- Job: the visible, wipeable shelf of a hospital cart. A pneumatic unit stands on it, with open ledges beside it.
- Datum: the column's axis, at the height of the steel supports' top.
- Column: 96 x 60 mm, corners 6 mm; the shelf is lowered over it from above.
- Front support: flat, 430 mm wide, from 350 to 30 mm in front of the axis.
- Rear support: flat, 572 mm wide, from 30 to 56 mm behind the axis.
- Unit: 476 mm wide. Its four M6 screws come up from below at 166 mm to each side, 314 and 90 mm in front.
- Load: 150 N from a bag on any corner; at the rear, 265 mm aside and 40 mm behind.
- Width: at most 700 mm, for doorways.
- Wiped with disinfectant; people brush past its edges.
- 100 a year, without costly tooling.

The steel below carries most loads, so this piece has to cover it, wipe clean and have no sharp edge. I vacuum form it in ABS with a 3 mm wall: 100 a year doesn't pay for an injection mould of this size.

It is about 621 mm wide, which leaves some 70 mm of ledge on each side of the unit. A bag on the rear corner stands straight above the rear support. At the front corners it overhangs by 95 mm, so a 30 mm skirt stiffens its edge. The skirt has 3 degrees of draft to leave the mould.

Corners of 34 mm and a top edge of 8 mm are kind to hips and hands, and keep the sheet from thinning sharply there. The sides bow slightly outward.

The column's opening is 98 x 62 mm, 1 mm clear all round for lowering. Four 6.6 mm holes pass the unit's screws. All openings are routed after forming.

The part in CadQuery (millimetres):

```python
"""Shelf skin. The origin lies in the plane of its rim, 120 in front of the column's axis and 27 below the supports' top; the front faces -y."""

import cadquery as cq

FAR = 400  # reach of a cut that goes right through

CLEAR = {3: 3.4, 4: 4.5, 5: 5.5, 6: 6.6, 8: 9}  # ISO 273, medium
SKIN, TRIM = 3, 10  # wall of the formed ABS covers, and how far they are formed past their rims
COLUMN_W = 96
COLUMN_D = 60
COLUMN_R = 6
COLUMN_Y = 120
COLUMN_HOLE = (COLUMN_W + 2, COLUMN_D + 2, COLUMN_R + 1)
SHELF_H = 30
SHELF_HALF = 311
SHELF_Y = (-256, 196)
SHELF_BOWS, SHELF_CORNER, SHELF_EDGE = (26, 4, 8), 34, 8
UNIT_Y = -82
FOOT_SCREWS = (332, 224)


def bowed(z, half, ends, bows, corner, inset=0):
    """Plan of a cover at height z: its front, sides and back bulge by bows, and its corners are round."""
    x, y0, y1 = half - bows[1], ends[0] + bows[0], ends[1] - bows[2]
    middle = (y0 + y1) / 2
    plan = (
        cq.Workplane("XY", origin=(0, 0, z))
        .moveTo(-x, y0)
        .threePointArc((0, ends[0]), (x, y0))
        .threePointArc((half, middle), (x, y1))
        .threePointArc((0, ends[1]), (-x, y1))
        .threePointArc((-half, middle), (-x, y0))
        .wire()
        .val()
    )
    plan = plan.fillet2D(corner, plan.Vertices())
    return plan.offset2D(-inset)[0] if inset else plan


def shelf_body(inset):
    """The shelf as a solid that runs on below its rim, which lies at z = 0."""
    return (
        cq.Workplane("XY", origin=(0, 0, -TRIM))
        .add(bowed(-TRIM, SHELF_HALF, SHELF_Y, SHELF_BOWS, SHELF_CORNER, inset))
        .toPending()
        .extrude(SHELF_H + TRIM - inset, taper=3)
        .faces(">Z")
        .edges()
        .fillet(SHELF_EDGE - inset)
    )


below_rim = cq.Workplane("XY").box(2 * FAR, 2 * FAR, FAR).translate((0, 0, -FAR / 2))

column_hole = (
    cq.Workplane("XY", origin=(0, COLUMN_Y, 0))
    .box(COLUMN_HOLE[0], COLUMN_HOLE[1], SHELF_H, centered=(True, True, False))
    .edges("|Z")
    .fillet(COLUMN_HOLE[2])
)

screw_holes = (
    cq.Workplane("XY", origin=(0, UNIT_Y, 0))
    .rarray(*FOOT_SCREWS, 2, 2)
    .circle(CLEAR[6] / 2)
    .extrude(FAR)
)

skin = (
    shelf_body(0)
    .cut(shelf_body(SKIN))
    .cut(below_rim)
    .cut(column_hole)
    .cut(screw_holes)
)

result = skin
```
